Where a stacker's fork meets its carriage, the carriage plate is cut away for the leg below. I need a reinforcement behind each fork that makes up for it: two a truck, 240 a year.

The datum is the fork's middle, the floor, and the rear face of the carriage plate, which is 20 mm thick. Half the payload at 693 mm from that plate's front puts 4.1 kN m into it. The leg is 130 wide and its top is at 80; the lowered carriage must pass over it without touching. The carriage plate's lower edge is at 32.

Behind, the mast's front is 24 mm away, and the carriage slides past it. A plate 20 thick, standing fore and aft with its middle 8 mm outboard, takes the moment on to the mast's rollers. An end post's inner face is 95 mm outboard. In front of the carriage plate, a gusset 10 thick on the fork's inner flange is welded to it from 32 up to 240, and a rib 20 thick on the fork's top, with its middle 67 mm outboard, from 90 up to 300.

The leg takes away the carriage plate just where the fork bends it hardest. With 24 mm to the mast there is no depth for ribs behind, so I double the plate: 20 mm S355, which leaves 4 mm to the mast.

A strip 190 wide and 20 thick would bear 4.1 kN m at 322 MPa, too near yield. Two such plates acting as one come to 81 MPa, so this one is welded to the carriage plate all round.

That holds above the notch. Beside it only two feet 26 wide are left, and 40 thick with the carriage plate they would bear the whole moment at 294 MPa, again too near yield. They depend on the gusset and rib in front. Even the gusset alone, 208 high at the plate, takes 4.1 kN m at 57 MPa, and leaves 0.6 kN m below the notch's top: 89 MPa if one foot bears it all.

The piece is an arch. Its notch is 138 wide and reaches up to 83, which clears the leg by 4 mm at each side and 3 above. The notch's upper corners have a radius of 4. It is 95 to each side, in line with the end post's inner face, and being symmetrical it fits both forks. It rises to 200, with top corners of R20, to give the moment height to pass into the plate behind.

It is laser-cut, then bevelled, and powder-coated with the carriage. Along the notch and under the feet its edge lies flush with the carriage plate's, where no fillet fits, and a bead laid on the edges would use up the 3 and 4 mm to the leg. So it has a bevel of 6 mm there, on the edge toward the carriage plate. The weld fills the bevel, with a throat of 6 mm where it reaches the root, and is ground flush, to keep the gaps to the leg.

CAD program (build123d, mm):

```python
"""Root plate. Welded all round to the carriage plate, it takes a fork's 4.1 kN m round the leg's notch to the roller plate.

x = 0 is the heel of the forks, 113 ahead of the carriage plate's rear face; y = 0 is the fork's middle and z = 0 the floor.
"""

import math
from build123d import *

def yz(x):
    return Plane.YZ.offset(x)


def left_and_right(half):
    """A whole outline from the half of it whose first coordinate is positive."""
    return [*half, *((-p[0], *p[1:]) for p in reversed(half))]


TRACK = 190  # middle of a leg and of a fork
LEG_Z1 = 80
LEG_BAR = 25
LEG_CORE = 80
FORK_TOP = 90
FORK_H = 58
CARRIAGE_X0 = -113
CARRIAGE_HALF = 295
SIDE_POST_T = 10
ROOT_T, ROOT_TOP, LEG_NOTCH = 20, 200, LEG_CORE / 2 + LEG_BAR + 4  # a doubler behind each fork's root, notched for the leg
ROOT_BEVEL = 6  # for the weld where the edge lies flush with the carriage plate's; it is ground flush


def corner_edges(points, closed):
    """Lines through (u, v) or (u, v, radius), with an arc at each corner that has a radius."""
    at = [Vector(p[0], p[1]) for p in points]
    corners = []
    for k, p in enumerate(points):
        if len(p) < 3 or not p[2]:
            corners.append([at[k]])
            continue
        back, on = (at[k - 1] - at[k]).normalized(), (at[(k + 1) % len(at)] - at[k]).normalized()
        half = math.acos(back.dot(on)) / 2
        reach = p[2] / math.tan(half)
        corners.append([at[k] + back * reach, at[k] + (back + on).normalized() * (p[2] / math.sin(half) - p[2]), at[k] + on * reach])
    edges = []
    for k, corner in enumerate(corners):
        if len(corner) == 3:
            edges.append(Edge.make_three_point_arc(*corner))
        following = corners[(k + 1) % len(corners)][0]
        if (closed or k + 1 < len(corners)) and (following - corner[-1]).length > 1e-4:
            edges.append(Edge.make_line(corner[-1], following))
    return edges


def outline(plane, points):
    area = sum(a[0] * b[1] - a[1] * b[0] for a, b in zip(points, [*points[1:], points[0]]))
    return Face(Wire(corner_edges(points if area > 0 else points[::-1], True))).moved(Location(plane))


half, z0 = CARRIAGE_HALF - SIDE_POST_T - TRACK, FORK_TOP - FORK_H
with BuildPart() as part:
    extrude(outline(yz(CARRIAGE_X0), left_and_right([(LEG_NOTCH, LEG_Z1 + 3, 4), (LEG_NOTCH, z0), (half, z0), (half, ROOT_TOP, 20)])), -ROOT_T)
    chamfer([e for e in part.faces().sort_by(Axis.X)[-1].edges() if e.center().Z < LEG_Z1 + 4], ROOT_BEVEL)  # along the notch and under the feet

result = part.part
```
